The front of a robot vacuum rests on a swivelling caster that must follow every turn by itself and get over 10 mm door sills, among hair and grit. Its fork carries a barrel roller 17 mm across and 14 wide on a 2 x 20 mm steel pin, and turns with a 4 mm steel stem whose 6.4 mm head has its shoulder 19.4 above the floor; the stem runs in the roof, at 24, of a round chassis pocket 37.4 across. The caster carries up to 55 N when someone leans on the nose, and 50,000 forks are needed a year.

The sill decides the shape. Its edge is 10 mm high and the roller's axle only 8.5, so the roller can't climb it. The fork's underside is therefore a cone, from a radius of 5 mm at 4 above the floor to 17.5 at 15.5. It meets the edge first, slides up it and lifts the roller by 6 mm. The roller climbs the last 4 itself, as the edge then lies well below its axle.

That sliding, and the swivelling against the pocket's roof, call for acetal, which runs dry. It is moulded with walls of 1.6 mm, and a side pin forms each eye.

The roller trails the stem by 7.5 mm, so the caster swings round by itself. The tunnel leaves 0.4 mm on each side of the roller at its mouth and, as its draft narrows it, 0.27 at the top of the roller's ends.

The pin is pressed into eyes of 1.97 mm in lugs about 3 thick and bears on 2.6 of that: 27.5 / (2 x 2.6) = 5.3 MPa. The stem is pressed into a bore of 3.95, with its head underneath. A neck 8 mm across bears on the pocket's roof.

The model, in CadQuery:

```python
"""Caster fork."""

from math import radians, tan
import cadquery as cq

THIN = 1.6
DRAFT = 1
DEEP = 0.6
SMALL_COVE = THIN / 2
PIN_TIGHT = 1.97
CASTER_D = 37
CASTER_ROOF = 24
TRAIL, ROLLER_D, ROLLER_W, STEM_D, STEM_FOOT = 7.5, 17, 14, 4, 19.4


def turned(*profile):
    """A profile of (r, z) revolved about z."""
    return cq.Workplane("YZ").polyline(profile).close().revolve(360, (0, 0), (0, 1))


FORK_CHEEK = ROLLER_W / 2 + 0.4
FORK_Z, FORK_SOLE_R, FORK_RIM = 4, 5, 15.5  # the fork's underside is a cone, which lifts the roller most of the way up a sill


def fork_tunnel(grow, top):
    """The room for the roller, open to the front; it narrows upward."""
    y0, y1 = -22, 3.8 + grow
    outline = cq.Sketch().rect(2 * (FORK_CHEEK + grow), y1 - y0).vertices().fillet(1 + grow)
    return (
        cq.Workplane("XY", origin=(0, (y0 + y1) / 2, FORK_Z - 1))
        .placeSketch(outline)
        .extrude(top - (FORK_Z - 1), taper=DEEP)
    )


def fork_cone(inset):
    """The outside of the fork, or what lies inset from it. Its rim leans in a little, and the room inside it leans out."""
    r, roof = CASTER_D / 2 - 1 - inset, STEM_FOOT + THIN
    cone = turned(
        (0, FORK_Z + inset),
        (FORK_SOLE_R - 0.4 * inset, FORK_Z + inset),
        (r, FORK_RIM + 0.4 * inset),
        (r + (0.1 if inset else -0.1), roof),
        (0, roof),
    )
    if inset:
        cone = cone.edges("%CIRCLE and (not >Z) and (not <Z)").fillet(inset)
    return cone


def make_caster_fork():
    # the lugs that hold the pin, leaning in toward their lower ends
    x0, x1 = FORK_CHEEK - 1, FORK_CHEEK + 3
    lean = (FORK_RIM - FORK_Z) * tan(radians(DEEP))
    lug = (
        cq.Workplane("YZ", origin=(x0, 0, 0))
        .polyline([(-TRAIL - 3.15, 8), (3.15 - TRAIL, 8), (4.7 - TRAIL, FORK_RIM), (-TRAIL - 4.7, FORK_RIM)])
        .close()
        .extrude(x1 - x0)
        .union(cq.Workplane("YZ", origin=(x0, 0, 0)).center(-TRAIL, ROLLER_D / 2).circle(6.4 / 2).extrude(x1 - x0))
        .intersect(
            cq.Workplane("XZ")
            .polyline([(x0, FORK_RIM), (x1, FORK_RIM), (x1 - lean, FORK_Z), (x0, FORK_Z)])
            .close()
            .extrude(20)
        )
    )

    # the hollow between the outer wall and the wall around the roller
    hollow = (
        fork_cone(THIN)
        .cut(fork_tunnel(THIN, STEM_FOOT + 2 * THIN))
        .edges()
        .filter(lambda e: e.geomType() not in ("LINE", "CIRCLE") and e.Center().z < STEM_FOOT + 1)
        .fillet(SMALL_COVE / 2)
    )

    # the boss around the stem
    z0, z1 = STEM_FOOT + THIN - 0.5, CASTER_ROOF - 0.05
    boss = turned((0, z0), (4 + (z1 - z0) * tan(radians(DRAFT)), z0), (4, z1), (0, z1))

    # the stem's bore, with a lead-in at its foot
    r = (STEM_D - 0.05) / 2
    bore = turned(
        (0, STEM_FOOT),
        (r + 0.3, STEM_FOOT),
        (r, STEM_FOOT + 0.3),
        (r, CASTER_ROOF + 1),
        (0, CASTER_ROOF + 1),
    )
    pin = cq.Workplane("YZ").center(-TRAIL, ROLLER_D / 2).circle(PIN_TIGHT / 2).extrude(12, both=True)

    return (
        fork_cone(0)
        .union(lug)
        .union(lug.mirror("YZ"))
        .cut(hollow)
        .union(boss)
        .cut(fork_tunnel(0, STEM_FOOT))
        .cut(bore)
        .cut(pin)
    )


result = make_caster_fork()
```
